Enclose the electronics at the front of a farm drone; 200 a year.

Datum: centreline, front beam's face (f = 0, forward positive), underside of the avionics tray (z = 0).
- A foam gasket on the beam, 5 mm free, seals at 3.5 mm.
- The top cover's lower edge is at z 141. Its outline runs through x ±79 at f 109, ±96 at f 103 and ±242 at f -50. Foam between is to be 1.4 mm thick.
- The tray is 220 mm wide and reaches f 82, its front corners cut off by 30 mm at 45°, with M4 threads at x ±103, f 18.
- Camera mount and height radar hang through the floor, within x -90 to 99 and f 26 to 73.
- A 6 mm cable leaves on the right at z 38, just ahead of the gasket.
- A 77 GHz radar looks forward through the front.
- Ears glued to the shell's sides are screwed to the beam at x ±138, z 109; tabs glued inside its front at x ±70 take screws of the top cover.

Expect sun, rain, hose water and 3 g landings. It comes off for service.

The radar rules out metal and carbon, and sun rules out ABS. White ASA sheet suits both. At 200 a year I vacuum-form it in a hollow tool with a plug, two back to back, for a nominal 2.5 mm wall. Each has about 780 cm² of skin to 275 cm² of open mouth, 2.8 times, so that takes 7 mm sheet; 4.5 mm would leave 1.6 mm on average. The flange hardly stretches, so the tool's land for it must lie the flange's real thickness, up to 7 mm, below z 139.6. The model doesn't have this yet: it still draws the flange at the nominal 2.5 mm.

The shell is 262 mm wide low down, with 1.5° draft and 7 mm corners so that it releases and does not thin too far. Near the top the sides flare out to 316 mm. A flange then follows the top cover's outline, 1.4 mm below its edge, so the foam has a land along the whole seam.

The back is trimmed 3.5 mm from the beam. The floor is a rim under the tray with two M4 holes; its opening is up to 206 mm wide, runs to f 77 and is open to the rear, so the shell comes off past the camera. A 12 mm notch in the right rear edge takes a slit grommet for the cable.

The floor's rim alone would not keep hose water out: at its two front corners the opening passes the tray's cut corners by 1.4 mm, which would leave a slot about 24 mm long at each. The camera mount's dampers leave no room to bring the rim further in, so each corner gets a strip of closed-cell foam, 5 mm thick, 10 mm wide and 40 mm long. It is stuck inside the shell, along the opening's edge, and presses on the tray's cut edge, which squeezes it to about half.

The part in CadQuery (millimetres):

```python
"""Nose cover, drawn in its place on the drone: the beam's face is at y = -258, forward is -y, and the tray's underside is at z = 566."""

import math
import cadquery as cq

UP = (0, 0, 1)
DOWN = (0, 0, -1)
BOTH = (1, -1)


def tan(angle):
    return math.tan(math.radians(angle))


CLEAR = {3: 3.4, 4: 4.5, 5: 5.5, 6: 6.6, 8: 9}
ARM_Z = 677
FRAME = 258
BEAM_H = 60
FRAME_TOP = ARM_Z + BEAM_H / 2
TRAY_HALF = 110
TRAY_Z = 566
DRAFT = 1.5
COVER_R = 7
COVER_WALL = 2.5
COVER_PLAN = [(79, -367), (96, -361), (242, -208), (242, -128)]
NOSE_SEAL = (5, 3.5)
COVER_SEAL = (2.4, 1.4)
NOSE_HALF, NOSE_CHIN, NOSE_TUCK, NOSE_FLARE, NOSE_WING = 131, 588, 17, 680, 158
NOSE_LOW, NOSE_TOP, NOSE_BACK = TRAY_Z - COVER_WALL - 0.2, FRAME_TOP - COVER_SEAL[1], -FRAME - NOSE_SEAL[1]
NOSE_OPENING = [(87, -335), (103, -319), (103, -288), (97, -282), (97, -FRAME + 8)]
NOSE_OPENING_R = 3.2
ENTRY_Z = 604
ENTRY = 12
NOSE_BOLTS = [(s * 103, -276) for s in BOTH]


def oblong(u0, u1, v0, v1):
    return [(u0, v0), (u1, v0), (u1, v1), (u0, v1)]


def mirrored(half):
    return [*half, *[(-x, y) for x, y in reversed(half)]]


def along_z(points, z0, z1):
    return cq.Workplane("XY", origin=(0, 0, z0)).polyline(points).close().extrude(z1 - z0)


def slab(x0, x1, y0, y1, z0, z1):
    return cq.Workplane("XY", origin=(x0, y0, z0)).box(x1 - x0, y1 - y0, z1 - z0, centered=False)


def shifted(plane, distance):
    """The plane moved along its normal."""
    return cq.Plane(plane.origin + plane.zDir * distance, normal=plane.zDir)


def flanks(plan, z=0, run=0, rise=1):
    """The planes through a plan's edges at height z, which lean in by run over rise (negative: downward)."""
    planes = []
    for a, b in zip(plan, plan[1:] + plan[:1]):
        out = cq.Vector(b[1] - a[1], a[0] - b[0], 0).normalized()
        planes.append(cq.Plane((*a, z), normal=out + cq.Vector(0, 0, run / rise)))
    return planes


def level(z, way):
    return cq.Plane((0, 0, z), normal=way)


def faceted(planes, inset, radius):
    """The solid behind all planes, smaller by inset, its edges rounded."""
    core = cq.Workplane("XY").box(2000, 2000, 2000)
    for plane in planes:
        core = core.cut(cq.Workplane(shifted(plane, -radius)).rect(8000, 8000).extrude(4000))
    # the outer skin of a shell grown around the core bounds the rounded solid
    grown = core.solids().val().shell([], radius - inset)
    skin = max(grown.Shells(), key=lambda s: s.Area())
    return cq.Workplane(obj=cq.Solid.makeSolid(skin).clean())


def nose_body(inset):
    """The formed skin, or with inset the room within; it stands a wall's thickness inside the top cover, and flares out to it."""
    walls = [shifted(p, -COVER_WALL) for p in flanks(mirrored(COVER_PLAN), NOSE_TOP, tan(DRAFT), -1)]
    sides = oblong(-NOSE_HALF, NOSE_HALF, -2 * FRAME, 0)
    set_back = COVER_WALL + (NOSE_TOP - NOSE_CHIN) * tan(DRAFT)
    chin = (NOSE_CHIN, NOSE_TUCK, NOSE_LOW - NOSE_CHIN)
    front_chin = [shifted(p, -set_back * math.hypot(p.zDir.x, p.zDir.y)) for p in flanks(mirrored(COVER_PLAN), *chin)]
    top = level(NOSE_TOP + 20, UP)
    lower = faceted(
        walls + front_chin + flanks(sides, NOSE_CHIN, tan(DRAFT), -1) + flanks(sides, *chin) + [level(NOSE_LOW, DOWN), top],
        inset,
        COVER_R,
    )
    flare = faceted(
        walls + flanks(sides, NOSE_FLARE, NOSE_HALF - NOSE_WING, NOSE_TOP - NOSE_FLARE) + [level(NOSE_FLARE - 15, DOWN), top],
        inset,
        COVER_R,
    )
    brim = NOSE_TOP - COVER_WALL + inset
    return (
        lower.union(flare)
        .union(slab(-FRAME, FRAME, -400, -100, brim, NOSE_TOP + 30))
        # the loop where the walls meet the brim's underside
        .edges(cq.selectors.BoxSelector((-250, -390, brim - 0.05), (250, -105, brim + 0.05)))
        .fillet(3 + inset)
    )


opening = (
    along_z(mirrored(NOSE_OPENING), NOSE_LOW - 1, TRAY_Z + 1.5)
    .edges("|Z")
    .filter(lambda e: e.Center().y < -285)
    .fillet(NOSE_OPENING_R)
)
bolt_holes = (
    cq.Workplane("XY", origin=(0, 0, NOSE_LOW))
    .pushPoints(NOSE_BOLTS)
    .circle(CLEAR[4] / 2)
    .extrude(COVER_WALL)
)

nose = (
    nose_body(0)
    .cut(nose_body(COVER_WALL))
    .intersect(along_z(mirrored(COVER_PLAN), NOSE_LOW - 1, FRAME_TOP))
    .cut(slab(-FRAME, FRAME, NOSE_BACK, 0, NOSE_LOW - 1, FRAME_TOP))
    .cut(opening)  # a foam strip inside each front corner closes the slot beside the tray
    .cut(slab(TRAY_HALF, NOSE_WING, NOSE_BACK - ENTRY, NOSE_BACK, ENTRY_Z - ENTRY / 2, ENTRY_Z + ENTRY / 2))
    .cut(bolt_holes)
)

result = nose
```
